A truck's tiller ends in a head that holds the throttle and the buttons. This part is the front half of its case. The halves meet in one plane, and heights count from the case's bottom.

- A steel backbone behind the plane carries both hand grips, so the case takes only knocks.
- The grips' flanges are 12 mm thick, centred on the plane, from 8 to 152 mm up. They leave at both sides, and the grips begin 40 mm from the middle.
- Backbone and flanges have 4.5 mm holes at ±21 mm, 18 up; ±23 mm, 62 up; and ±23 mm, 140 up.
- The throttle's case is 28 mm wide and 24 mm deep, centred on the plane, from 166 to 184 mm up. Its 8 mm shaft crosses at 178 mm, and a 12 mm neck for its plunger leaves at the top. A butterfly lever sits on each end of the shaft, from 40 mm off the middle.
- The back half also joins at ±21 mm, 185 up.
- The backbone and a 6 mm lead pass through the case's bottom. The lead's middle is 5 mm in front of the plane.
- 200 a year.

Bosses, slots and a throttle seat inside a rounded case would need a complicated mould, and 200 a year don't justify one. Printing in PA12 powder makes them without tooling or draft, and the material is tough enough for knocks.

The wall is 3.5 mm. The outside swells from 36 to nearly 40 mm half width and stays inside the grips.

Six bosses of 13 mm reach back to the grips' flanges. Long tapping screws come from behind, through back half, backbone and flange, into their 3.3 mm holes. The front face therefore shows no screws along the grips. Only the two at the top enter from the front, with their heads sunk.

The sides are cut back by 6 mm for half of each flange. A block inside bears on the throttle's front. The shaft's holes are 9 mm and the neck's is 12.4 mm, half in each shell, so the throttle is laid in before the case is closed.

The block has a ledge 4 mm thick that reaches 4 mm under the throttle's case. Without it, only the pinch between the two halves carries a push on the plunger, and if that slips, the throttle drops 0.5 mm and its shaft rubs in the holes. One ledge alone lets the case tip, so the back half's designer is asked for the same, with its top also 166 mm up. The 16 mm between the two ledges stay free for the leads.

The model, in CadQuery:

```python
"""Tiller head front."""

from math import sqrt
import cadquery as cq

T3 = 3.04
CLEAR = {3: 3.4, 4: 4.5, 5: 5.5, 6: 6.6, 8: 9, 10: 11, 12: 13.5, 14: 15.5, 16: 17.5}
SIDES = (1, -1)  # right, left
ARM_X = 33
HEAD_TOP = 192
HEAD_ROWS = [(0, 36, 19, 28), (25, 39, 24, 30), (110, 38, 26, 32), (160, 37, 26, 34), (HEAD_TOP, 36, 25, 32)]  # z, half width, front, back
FLANGE_Z = (8, 152)
FLANGE_T = 12
HEAD_SCREWS = [(s * x, z) for s in SIDES for x, z in ((21, 18), (23, 62), (23, 140))]  # from behind
FACE_SCREWS, HEAD_SEATS, FACE_SEAM_Z = [(s * 21, 185) for s in SIDES], (-12, 21), (153, 170)
THROTTLE_Z = 178
LEVER_X = 40


def block(x0, x1, y0, y1, z0, z1):
    return cq.Workplane("XY", origin=(x0, y0, z0)).box(x1 - x0, y1 - y0, z1 - z0, centered=False)


def rods(diameter, points, y, length):
    """Rods at the (x, z) points, from y towards the front."""
    return cq.Workplane("XZ", origin=(0, y, 0)).pushPoints(points).circle(diameter / 2).extrude(length)


def head_section(z, w, f, b, r):
    """A rounded rectangle at height z, from -w to w and from -f to b."""
    m = r * (1 - sqrt(0.5))  # from a corner's sides to the middle of its arc
    return (
        cq.Workplane("XY", origin=(0, 0, z))
        .moveTo(-w, r - f)
        .threePointArc((m - w, m - f), (r - w, -f))
        .lineTo(w - r, -f)
        .threePointArc((w - m, m - f), (w, r - f))
        .lineTo(w, b - r)
        .threePointArc((w - m, b - m), (w - r, b))
        .lineTo(r - w, b)
        .threePointArc((m - w, b - m), (-w, b - r))
        .close()
        .val()
    )


def head_body(wall):
    sections = []
    for z, half, front, back in HEAD_ROWS:
        z += wall if z == 0 else -wall if z == HEAD_TOP else 0
        sections.append(head_section(z, half - wall, front - wall, back - wall, 11 - wall))
    return cq.Workplane(obj=cq.Solid.makeLoft(sections))


hollow = (
    head_body(3.5)
    .cut(rods(13, HEAD_SCREWS, -FLANGE_T / 2, 40))
    .cut(rods(13, FACE_SCREWS, 0, 40))
    .cut(block(-14, 14, -40, -12, THROTTLE_Z - 12, THROTTLE_Z + 6))  # bears on the throttle's front
    .cut(block(-14, 14, -40, -8, THROTTLE_Z - 16, THROTTLE_Z - 12))  # a ledge under its case takes the plunger's push
)
part = head_body(0).cut(hollow)

for side in SIDES:  # a boss under each butterfly lever
    part = part.union(
        cq.Workplane("YZ", origin=(side * (LEVER_X - 5), 0, THROTTLE_Z)).ellipse(20, 12).extrude(side * 4.5)
    )

part = (
    part.cut(block(-50, 50, 0, 50, -10, HEAD_TOP + 10))  # only the front half stays
    .cut(block(T3 - ARM_X - 0.4, ARM_X - T3 + 0.4, -10, 1, -1, 5))  # for the backbone and the lead
    .cut(block(-45, 45, -FLANGE_T / 2, 1, FLANGE_Z[0] - 1, FLANGE_Z[1] + 1))
    .cut(cq.Workplane("YZ", origin=(-45, 0, THROTTLE_Z)).circle(9 / 2).extrude(90))
    .cut(cq.Workplane("XY", origin=(0, 0, HEAD_TOP - 5)).circle(12.4 / 2).extrude(6))
    .cut(rods(CLEAR[4], FACE_SCREWS, 0, 30))
    .cut(rods(8.6, FACE_SCREWS, HEAD_SEATS[0], 20))
    .cut(rods(3.3, HEAD_SCREWS, 0, 39 - HEAD_SEATS[1]))
)
for z in FACE_SEAM_Z:
    part = part.cut(block(-45, 45, -30, 1 - HEAD_ROWS[3][2], z - 0.75, z + 0.75))

result = part
```
